Design the top of a small outrunner motor's rotor, which joins shaft, magnet ring and propeller. Heights are from the motor's mounting face.

- Steel ring below: bore 25.2, outside 27.9, top at 10.9. It is bonded on and must run concentric.
- Fourteen magnets, 4.3 mm wide, are bonded inside the ring with their tops at 10.1. They need equal spacing.
- The shaft comes from below with a 5.515 mm seat and a 7 mm collar whose top is at 12.7.
- A polycarbonate propeller hub, 13.4 mm across, is clamped on top at 17.2 by a nut on the shaft. It must not slip at 0.11 N m.
- The stator inside is 22 mm across, with coils up to 11.1. It needs cooling air.
- 26,000 rpm, 10 N of thrust, dust and crashes.
- 8,000 needed yearly.

Everything here has to share one axis, so the cap is turned from 6061-T6. Lip, hollow and shaft bore are cut in one chucking.

The lip is 25.18 mm outside and drops into the steel ring with 0.02 mm of play, under a rim that sits on the ring's top. Fourteen slots, 4.35 mm wide and 1.2 mm deep, are milled in the lip. The teeth left between them space the magnets to 0.05 mm, and the slots' ends set their height.

The 5.5 mm bore presses on the shaft by 0.015 mm, and the ceiling at 12.7 meets the collar, 1.6 mm above the coils. Outside the propeller's seat the crown is only 1.6 mm thick.

Nine vents through the sloping shoulder leave 2.2 mm spokes and let air through the windings. On top, an 11 mm seat has twelve V-grooves, 0.3 mm deep. The softer hub beds into them when the nut is tightened, which keeps it from slipping. The cap is anodised.

CAD program (CadQuery, mm):

```python
"""Bell cap."""

import math
import cadquery as cq

LEAD_IN = 0.3
POLES = 14
MAGNET_W = 4.3
BELL_D, RING_Z, RING_H = 27.9, 3.8, 7.1
RING_BORE = 25.2  # the wall carries the magnets' flux from pole to pole
RING_TOP = RING_Z + RING_H
LIP_H, LIP_BORE, LIP_PLAY, CEILING_D, CEILING_Z = 0.8, 23.4, 0.02, 21, 12.7
COMB_H, COMB_SLOT = 1.2, MAGNET_W + 0.05  # the lip's teeth stand between the magnets and space them
RIM_H, CROWN_D, CROWN_Z, SEAT_D, SEAT_Z = 0.4, 22, 14.3, 11, 17.2
SERRATIONS, SERRATION_DEEP = 12, 0.3  # V-grooves in the seat, which the propeller's hub beds into
VENTS, VENT_IN, VENT_Z, SPOKE_W, VENT_R = 9, 10.7, 11.5, 2.2, 1.3
HUB_BORE = 5.5


def vent():
    """The opening between two spokes, toward +x."""
    half = math.pi / VENTS
    side = lambda x: x * math.tan(half) - SPOKE_W / 2 / math.cos(half)
    corners = [(VENT_IN, side(VENT_IN)), (17, side(17)), (17, -side(17)), (VENT_IN, -side(VENT_IN))]
    face = cq.Sketch().polygon([*corners, corners[0]]).vertices().fillet(VENT_R)
    return cq.Workplane("XY", origin=(0, 0, VENT_Z)).placeSketch(face).extrude(CROWN_Z)


lip, bore, low = (RING_BORE - LIP_PLAY) / 2, HUB_BORE / 2, RING_TOP - LIP_H - COMB_H
cap = (
    cq.Workplane("XZ")
    .polyline([
        (bore, CEILING_Z),
        (CEILING_D / 2, CEILING_Z),
        (LIP_BORE / 2, CEILING_Z - (LIP_BORE - CEILING_D) / 2),
        (LIP_BORE / 2, low),
        (lip - 0.2, low),
        (lip, low + 0.2),
        (lip, RING_TOP),
        (BELL_D / 2, RING_TOP),
        (BELL_D / 2, RING_TOP + RIM_H),
        (CROWN_D / 2, CROWN_Z),
        (SEAT_D / 2, CROWN_Z),
        (SEAT_D / 2, SEAT_Z - LEAD_IN),
        (SEAT_D / 2 - LEAD_IN, SEAT_Z),
        (bore, SEAT_Z),
    ])
    .close()
    .revolve(360, (0, 0, 0), (0, 1, 0))
)

opening = vent()
for k in range(VENTS):
    cap = cap.cut(opening.rotate((0, 0, 0), (0, 0, 1), k * 360 / VENTS))

comb = (
    cq.Workplane("XY", origin=(0, 0, low))
    .polarArray(LIP_BORE / 2, 0, 360, POLES)
    .rect(3, COMB_SLOT)
    .extrude(COMB_H)
)
cap = cap.cut(comb)

groove = (
    cq.Workplane("XY")
    .box(5, SERRATION_DEEP * math.sqrt(2), SERRATION_DEEP * math.sqrt(2))
    .rotate((0, 0, 0), (1, 0, 0), 45)
    .translate((SEAT_D / 2 - 1, 0, SEAT_Z))
)
for k in range(SERRATIONS):
    cap = cap.cut(groove.rotate((0, 0, 0), (0, 0, 1), k * 360 / SERRATIONS))

result = cap
```
